In a palm-sized radio-controlled car, the battery lies above the main circuit board. This part carries it there. Heights are from the board's upper face; x and y from the charging socket's centre.

- Battery: soft pouch, 15 (x) x 20 (y) x 6 mm, 3.3 g, centred at (0, 0.9), held by 0.5 mm adhesive tape. It must lie on a smooth face, and its top must stay below 10.5 mm.
- Keep 1.5 mm free over the board for its components.
- Two 1.2 x 7 mm screws at (±10.7, 0) pass through this part and the 1 mm board into posts below, where they need 3 mm of thread.
- Connectors limit the width to x −8.8 to +8.0, except within 2 mm of y = 0.
- The charging socket hangs under the board. A plug pushes it upward with up to 20 N, and the board needs support against that.
- Yearly need: 100,000.

The pouch wants a flat bed, so this is a plate of 15.4 x 20 mm, 1.2 mm thick, with two arms 3.5 mm wide that run out between the connectors to the screws. Feet of 3.3 mm hold it 1.6 mm above the board. The 7 mm screws then keep 3.2 mm for the posts.

A 1.6 mm post in the middle reaches down to the board, right over the charging socket, and passes the plug's push into the plate. If the plate took all 20 N, each arm would carry 10 N at 3 mm from its screw: 30 N·mm on a section of 0.84 mm³, or 36 MPa. That is close to what ABS bears, but the board takes a share.

It is injection moulded in ABS, with the feet in the core. The gate's mark lies under the tape, where it can't touch the pouch. The battery's top comes to 9.3 mm.

CAD program (build123d, mm):

```python
"""Cell tray. Here the board's upper face lies at z = 8, and the charging socket's centre at x = 0, y = -1.5."""

import math
from build123d import *

SIDES = (1, -1)
DRAFT = 1
CLEAR_D = 1.35
FOOT_D = 3.3
BOARD_Z = 7
BOARD_T = 1
BOARD_Y = -0.6
BOARD_SCREWS = [(s * 10.7, -1.5) for s in SIDES]
USB_AT = (0, -1.5)
TRAY_Z = 9.6
TRAY_T = 1.2
TRAY_W = 15.4
CELL_SIZE = (15, 20, 6)


def post(at, d, foot, tip, draft=DRAFT):
    """A drafted post or core pin, d across at its tip."""
    wide = d / 2 + abs(tip - foot) * math.tan(math.radians(draft))
    plane = Plane((*at, foot), z_dir=(0, 0, tip - foot))
    return Solid.make_cone(wide, d / 2, abs(tip - foot), plane) if draft else Solid.make_cylinder(d / 2, abs(tip - foot), plane)


with BuildPart() as tray:
    with BuildSketch(Plane.XY.offset(TRAY_Z)):
        with Locations((0, BOARD_Y)):
            RectangleRounded(TRAY_W, CELL_SIZE[1], 1)
        with Locations((0, BOARD_SCREWS[0][1])):
            SlotOverall(2 * BOARD_SCREWS[0][0] + FOOT_D + 0.2, FOOT_D + 0.2)
    extrude(amount=TRAY_T)
    for at in BOARD_SCREWS:
        add(post(at, FOOT_D, TRAY_Z, BOARD_Z + BOARD_T))
    add(post(USB_AT, 1.6, TRAY_Z, BOARD_Z + BOARD_T))  # backs the charging socket
    with Locations(Plane.XY.offset(TRAY_Z + TRAY_T)):
        with Locations(*BOARD_SCREWS):
            Hole(CLEAR_D / 2)

result = tray.part
```
